This piece joins a mower's cutting disc to the motor shaft. It turns at 3,500 rpm either way, with 0.12 N m, 0.28 at the peak. To stop it, the motor's windings are shorted: 14 A flow at first, against 4.9 A at the drive's peak, and brake with 0.8 N m. If a blade is lost, 24 N of unbalance go round with it.

All distances are downward from the motor's mounting face. The shaft is 8 mm thick and ends at 23 mm; a flat, 1 mm deep, runs from 13 to 21 mm. A shaft seal ends at 9.5 mm. The disc's upper face must lie at 24 mm. The disc is 2.5 mm thick, with a centre hole of 11.1 mm and three holes of 4.5 mm on a 20 mm circle, and must come off from below without disturbing the hub. A guard with a 45 mm opening is fitted over the hub afterwards. Wet grass gets everywhere here. 30,000 a year.

The disc needs threads that survive many changes, and a true seat, so the hub is metal. Aluminium 6061 doesn't rust and cuts fast. I start from hexagon bar, 28 mm across flats: it passes the guard's opening, takes a spanner, and offers a flat face for a cross hole.

The body is 13 mm high and ends 1.5 mm below the seal. Its turned lower face carries the disc, and a spigot, 11 mm wide and 2 mm deep, centres it without reaching through. The 8 mm bore is reamed in line with both, and the shaft fills 12 mm of it.

An M4 set screw bears on the middle of the shaft's flat, 17 mm below the motor. At the peak the drive asks only 0.28 / 0.004 = 70 N at the shaft's surface. Braking asks the most, 0.8 / 0.004 = 200 N; a tight M4 set screw holds some 1,000 N. Three M4 holes on the 20 mm circle hold the disc. They face three other flats, so the set screw passes between two of them.

The model, in OpenSCAD:

```openscad
// Disc hub, about the shaft's axis. z runs upward, and the motor's mounting face is at z = 92.

$fn = 96;

eps = 0.01;

motor_shaft_d = 8;
hub_flats = 28;
hub_z_span = [68, 81];
hub_spigot = [11, 2];  // diameter, depth
hub_pcd = 20;
hub_hole_d = 4;
set_screw_z = 75;
set_screw_d = 4;

low = hub_z_span[0];
high = hub_z_span[1];
spigot = hub_spigot[0];
deep = hub_spigot[1];

module hub_holes() {
    for (a = [30, 150, 270])
        rotate([0, 0, a])
            translate([hub_pcd / 2, 0, low - deep - eps])
                cylinder(d = hub_hole_d, h = high - low + deep + 2 * eps);
}

module hub() {
    difference() {
        union() {
            translate([0, 0, low])
                cylinder(r = hub_flats / 2 / cos(30), h = high - low, $fn = 6);
            translate([0, 0, low - deep])
                cylinder(d = spigot, h = deep + eps);
        }

        // Motor shaft
        translate([0, 0, low - deep - eps])
            cylinder(d = motor_shaft_d, h = high - low + deep + 2 * eps);

        hub_holes();

        // Set screw, from the shaft out through the +y flat
        translate([0, 0, set_screw_z])
            rotate([-90, 0, 0])
                cylinder(d = set_screw_d, h = hub_flats);
    }
}

hub();
```
